This shaft takes a helicopter engine's power from a belt pulley into a bevel gearbox and on to the tail drive. Positions are in mm from the rotor mast's axis, minus being forward.

- Two freewheels, bore 30, from -206 to -174, driven by an 8 x 5 x 28 key. A spacer follows to -137, and an end washer with an M10 screw clamps the stack from the front.
- Tapered bearing 33206, bore 30, from -137 to -112.
- Bevel pinion, bore 28, from -108 to -66.2, with a 0.5 mm shim in front of it. It is fitted from the rear; its keyways suit 8 x 7 x 22 keys.
- A loose tube, bore 28.4, from the pinion to 104; then bearing 30204, bore 20.
- Rear oil seal 20 x 35 x 7, from 127 to 134; its lip runs on the shaft.
- Tail coupling, bore 20, from 150 to 173, with a 5 mm cross pin at 161.
- 122 N m at 3,200 rpm, of which 12 N m go to the tail. Belt pull 1.9 kN at -190.
- Oil inside the case. 15 a year.

Belt pull bends the shaft at the front bearing, whose load centre lies at about -121: 1.9 kN × 69 mm = 131 N m, or 49 MPa on 30 mm. Under the pinion it bends more. There 110 N m at a mean tooth radius of 26 mm push sideways with 4.2 kN, which makes about 150 N m at -78. Square to that, 106 N m of the belt's moment remain: together at most 184 N m, or 85 MPa on 28 mm. With torsion and reversed bending on top, I turn it from quenched and tempered 42CrMo4.

A 36 mm collar, 3.5 mm long, separates bearing and pinion. The pinion seat is 28.02 mm for a tight fit. Behind it the shaft drops to 27.9, so the pinion slides freely until it reaches its seat. The loose tube holds it there, so the shaft needs no ring groove.

The pinion takes 110 N m, which makes 7.9 kN at the surface. One key, with 14 mm of straight flank and 3 mm in the hub, would see 187 MPa. Two opposite keys share unevenly and count as one and a half, which makes 125 MPa; the steel bears that. They leave a 20 mm core, which carries the torque at under 80 MPa. It also bends: at the keyseats' rear end, -85.5, the tooth force still makes 122 N m and the belt 111 N m, together at most 165 N m, or 210 MPa on 20 mm. With the torque that makes about 250 MPa, the highest stress in the shaft; the quenched and tempered steel bears some 400 MPa of reversed bending.

The front end has an M10 thread 23 mm deep. At the rear, the 5 mm pin sees 600 N at each side, 31 MPa.

The rear seal's lip needs a shaft of at least 45 HRC, and quenched and tempered bar has only about 35: the lip would wear a groove in it and let oil out. So I have the journal from 124 to 137 induction-hardened to 50 HRC, then plunge-ground to Ra 0.2 to 0.8. The rear bearing is pressed on over it, and at the seat's own diameter would score it. At 19.95 mm the journal lies clear of the bearing's bore.

CAD program (FreeCAD, mm):

```python
"""Input shaft. z runs aft from the mast's axis and x up, so here UP means aft, DOWN forward and PORT up."""

import FreeCAD as App
import Part
from FreeCAD import Vector

UP, DOWN, PORT = Vector(0, 0, 1), Vector(0, 0, -1), Vector(1, 0, 0)
PITCH = {3: 0.5, 4: 0.7, 5: 0.8, 6: 1, 8: 1.25, 10: 1.5, 12: 1.75, 14: 2}  # ISO 261
JOURNAL = 0.005

GEAR_SHIM = 0.5
PINION_BACK, FRONT_BEARING_Y, REAR_BEARING_Y, FREEWHEEL_Y, INPUT_END = -108, -137, 104, -206, 172
TAPERED = {"33206": (30, 62, 25, 25, 19.5), "30204": (20, 47, 15.25, 14, 12)}  # ISO 355: bore, outside, width over all, of the cone, of the cup
FRONT_CONE_Y = FRONT_BEARING_Y + TAPERED["33206"][2]
COUPLING_Y = (150, 1893)
COUPLING_PINS = (11, 39)


def holes(shape, places, d, depth):
    """Each place is (point, way out of the material)."""
    for point, way in places:
        shape = shape.cut(Part.makeCylinder(d / 2, depth, point, way * -1))
    return shape


def taps(shape, places, d, depth):
    """Blind threads, drilled three pitches deeper."""
    shape = holes(shape, places, d, depth)
    return holes(shape, places, d - PITCH[d], depth + 3 * PITCH[d])


def stepped(start, outside, inside=None, edge=0.5):
    """Half section of a turned piece along z. Each step is (diameter, z of its end); corners are broken by edge."""
    def side(rows):
        starts = [start, *(z for _, z in rows)]
        return [Vector(d / 2, 0, z) for (d, end), begin in zip(rows, starts) for z in (begin, end)]

    outline, points = side(outside) + side(inside or [(0, outside[-1][1])])[::-1], []
    for a, b, c in zip(outline[-1:] + outline, outline, outline[1:] + outline[:1]):
        cut = min(edge, (a - b).Length / 3, (c - b).Length / 3)
        proud = (b - a).cross(c - b).y < 0 and b.x > 0 and cut > 0
        points += [b + (a - b).normalize() * cut, b + (c - b).normalize() * cut] if proud else [b]
    return Part.Face(Part.makePolygon(points + points[:1]))


def keyseat(shape, d, z, width, length, depth, angles=(0,)):
    """DIN 6885 seats in a shaft along z."""
    x, r = d / 2 - depth, width / 2
    low, high = z - length / 2, z + length / 2
    a, b = Vector(x, r, high - r), Vector(x, -r, high - r)
    c, e = Vector(x, -r, low + r), Vector(x, r, low + r)
    outline = Part.Wire([
        Part.Arc(a, Vector(x, 0, high), b).toShape(),
        Part.LineSegment(b, c).toShape(),
        Part.Arc(c, Vector(x, 0, low), e).toShape(),
        Part.LineSegment(e, a).toShape(),
    ])
    seat = Part.Face(outline).extrude(PORT * (depth + 1))  # 1 mm proud of the shaft
    for angle in angles:
        shape = shape.cut(seat.rotated(Vector(0, 0, 0), UP, angle))
    return shape


PINION_KEY = (PINION_BACK + 11.5, 8, 22)
FREEWHEEL_KEY = (FREEWHEEL_Y + 17, 8, 28)
PINION_TOE = -66.2
PINION_BORE = 28
PINION_SEAT = PINION_BORE + 0.02  # n6
SEAL_JOURNAL = (19.95, 124, 137)  # diameter, from, to; induction-hardened to 50 HRC, then plunge-ground to Ra 0.2 to 0.8

section = stepped(FREEWHEEL_Y + 0.5, [(30 + JOURNAL, FRONT_CONE_Y), (36, PINION_BACK - GEAR_SHIM), (PINION_SEAT, PINION_TOE - 1),
                                      (PINION_BORE - 0.1, REAR_BEARING_Y - 0.5), (20 + JOURNAL, SEAL_JOURNAL[1]),
                                      (SEAL_JOURNAL[0], SEAL_JOURNAL[2]), (20 + JOURNAL, INPUT_END)], edge=0.3)
shaft = section.revolve(Vector(0, 0, 0), UP, 360)
shaft = keyseat(shaft, PINION_SEAT, *PINION_KEY, 4.01, (0, 180))
shaft = keyseat(shaft, 30 + JOURNAL, *FREEWHEEL_KEY, 3.1 + JOURNAL / 2)
shaft = taps(shaft, [(Vector(0, 0, FREEWHEEL_Y + 0.5), DOWN)], 10, 23)
shaft = holes(shaft, [(Vector(11, 0, COUPLING_Y[0] + COUPLING_PINS[0]), PORT)], 5, 22)

result = shaft
Part.show(result)
```
